This block joins a gripper's body to the plate that carries its cups, and leads vacuum to five cups in two channels. Datum: centre of the plate's top face, z up.

The plate is 2.28 mm thick with a 20.3 mm centre hole. Four M4 x 25 screws at (±14, ±16.5) pass from below through plate and block into the body, which needs 7 mm of thread. The body has air openings at (-7.5, ±9) and a 3.3 mm dowel hole at (14, -9); a 1.5 mm gasket seals it.

One G1/8 tube fitting, 13 mm across flats, faces each side. M8 screw heads stand 60 mm out on both axes, in the tubes' way. The middle cup, also G1/8, must seat at z -3.2. The ±y tubes use the +y opening; the ±x tubes and middle cup use the other. Load 135 N, vacuum 80 kPa; 600 a year.

Crossing channels and threaded ports on five faces call for a solid block, so it is milled and cross-drilled from 6061-T6 and anodised.

The fittings measure 15.0 mm across corners and lie between plate and body, which sets the height at 15.3 mm. The M4 screws then have 7.4 mm left for the body. The block is 42 mm square.

The channels cross at two levels. The 3 mm holes along y run at z 10.15 and meet in a well from above. Those along x run at z 5.15 and meet in the middle cup's port. At least 1.25 mm of metal lies between. Two short ducts in the top lead to the body's openings, under a gasket seat 1.2 mm deep.

A 20 mm pilot, 3.2 mm long, centres the plate and is also the middle cup's seat. The side ports sit 4 mm off centre, which starts each tube on its way past the screw head.

The part in CadQuery (millimetres):

```python
"""Distributor."""

import math
import cadquery as cq

M4_CORE, M4_CLEAR = 3.3, 4.5
G18_D, G18_PITCH, G18_CORE = 9.73, 0.907, 8.8  # G1/8, ISO 228
DRILL_POINT = 118
LEAD_IN = 0.4
TAP_LEAD, TAP_ROOM = 2, 1.5  # in pitches: the lead of a bottoming tap beyond the full thread, and the hole under its tip
STEM_FLANGE_H = 3.2
PORT_THREAD_L = 7.4
BLOCK_W, BLOCK_H, BLOCK_R = 42, 15.3, 5
PILOT_D = 20
BLOCK_SCREW_X, BLOCK_SCREW_Y = 14, 16.5
DOWEL_AT = (14, -9)
DOWEL_D = 3
DOWEL_SEAT = 9
DOWEL_HOLE = 2.98
PORT_SHIFT = 4  # each tube leaves to one side of its pivot screw
CROSS_D, CROSS_OFFSET, CROSS_SHIFT, WELL_D = 3, 2.5, 2.7, 5.5  # the two channels cross at two levels
RISER_X, RISER_Y, DUCT_W, DUCT_DEPTH = -7.5, 9, 4, 2.8
GASKET_SEAT = 1.2
PORT_GASKET_RIM = 6
UP, DOWN = (0, 0, 1), (0, 0, -1)
SIDES = (1, -1)  # in the body, channel A (the ±y tubes) lies at +y, channel B (the ±x tubes and the middle cup) at -y


def corners(x, y):
    return [(x, y), (-x, y), (-x, -y), (x, -y)]


BLOCK_SCREWS = corners(BLOCK_SCREW_X, BLOCK_SCREW_Y)
RISERS = [(RISER_X, s * RISER_Y) for s in SIDES]
DUCT_STARTS = [(0, 0), (RISER_X, -CROSS_SHIFT)]
PORT_WAYS = [(1, 0), (0, 1), (-1, 0), (0, -1)]


def on_block_side(x, y, shift, rise=0):
    """A place on the distributor's side that faces (x, y), and the direction inward."""
    return (x * BLOCK_W / 2 - y * shift, y * BLOCK_W / 2 + x * shift, BLOCK_H / 2 + rise), (-x, -y, 0)


def point_length(d):
    return d / 2 / math.tan(math.radians(DRILL_POINT / 2))


def drill(body, at, along, d, depth, sink=0, flat=False):
    """Cuts a hole into the body."""
    at, along = cq.Vector(*at), cq.Vector(*along)
    body = body.cut(cq.Workplane(obj=cq.Solid.makeCylinder(d / 2, depth, at, along)))
    if sink:
        body = body.cut(cq.Workplane(obj=cq.Solid.makeCone(sink / 2, 0, sink / 2, at, along)))
    if not flat:
        body = body.cut(cq.Workplane(obj=cq.Solid.makeCone(d / 2, 0, point_length(d), at + along * depth, along)))
    return body


def tapped_port(body, at, along):
    """Cuts a flat-bottomed G1/8 port into the body."""
    tip = round(PORT_THREAD_L + TAP_LEAD * G18_PITCH, 1)
    depth = math.ceil(10 * (tip + TAP_ROOM * G18_PITCH)) / 10
    body = drill(body, at, along, G18_CORE, depth, flat=True)
    return drill(body, at, along, G18_D, tip, sink=G18_D + LEAD_IN, flat=True)


def port_gasket_seat():
    return (
        cq.Workplane("XY", origin=(RISER_X / 2, 0, BLOCK_H))
        .rect(2 * PORT_GASKET_RIM - RISER_X, 2 * RISER_Y + 2 * PORT_GASKET_RIM)
        .extrude(-GASKET_SEAT)
        .edges("|Z")
        .fillet(PORT_GASKET_RIM)
    )


def duct(start, riser):
    """A duct in the distributor's top leads a channel to its riser."""
    (x0, y0), (x1, y1) = start, riser
    return (
        cq.Workplane("XY", origin=((x0 + x1) / 2, (y0 + y1) / 2, BLOCK_H))
        .slot2D(math.dist(start, riser) + DUCT_W, DUCT_W, math.degrees(math.atan2(y1 - y0, x1 - x0)))
        .extrude(-DUCT_DEPTH)
    )


block = (
    cq.Workplane("XY")
    .rect(BLOCK_W, BLOCK_W)
    .extrude(BLOCK_H)
    .edges("|Z")
    .fillet(BLOCK_R)
    .union(cq.Workplane("XY").circle(PILOT_D / 2).extrude(-STEM_FLANGE_H))
    .faces("<Z")
    .edges()
    .chamfer(LEAD_IN)
    .cut(port_gasket_seat())
)
for start, riser in zip(DUCT_STARTS, RISERS):
    block = block.cut(duct(start, riser))

for x, y in BLOCK_SCREWS:
    block = drill(block, (x, y, BLOCK_H), DOWN, M4_CLEAR, BLOCK_H + 1)
block = drill(block, (*DUCT_STARTS[0], BLOCK_H), DOWN, WELL_D, (BLOCK_H + CROSS_D) / 2 - CROSS_OFFSET - 0.2, flat=True)
block = drill(block, (*DUCT_STARTS[1], BLOCK_H), DOWN, M4_CORE, BLOCK_H / 2 + CROSS_OFFSET)
block = drill(block, (*DOWEL_AT, BLOCK_H), DOWN, DOWEL_HOLE, DOWEL_SEAT + 0.5, sink=DOWEL_D + 0.6)

# channel A's holes along y meet in a well from above, channel B's along x in the middle cup's port
for x, y in PORT_WAYS:
    block = tapped_port(block, *on_block_side(x, y, PORT_SHIFT))
for x, y in PORT_WAYS:
    at, along = on_block_side(x, y, CROSS_SHIFT, CROSS_OFFSET if y else -CROSS_OFFSET)
    block = drill(block, at, along, CROSS_D, BLOCK_W / 2 + 1)
block = tapped_port(block, (0, 0, -STEM_FLANGE_H), UP)

result = block
```
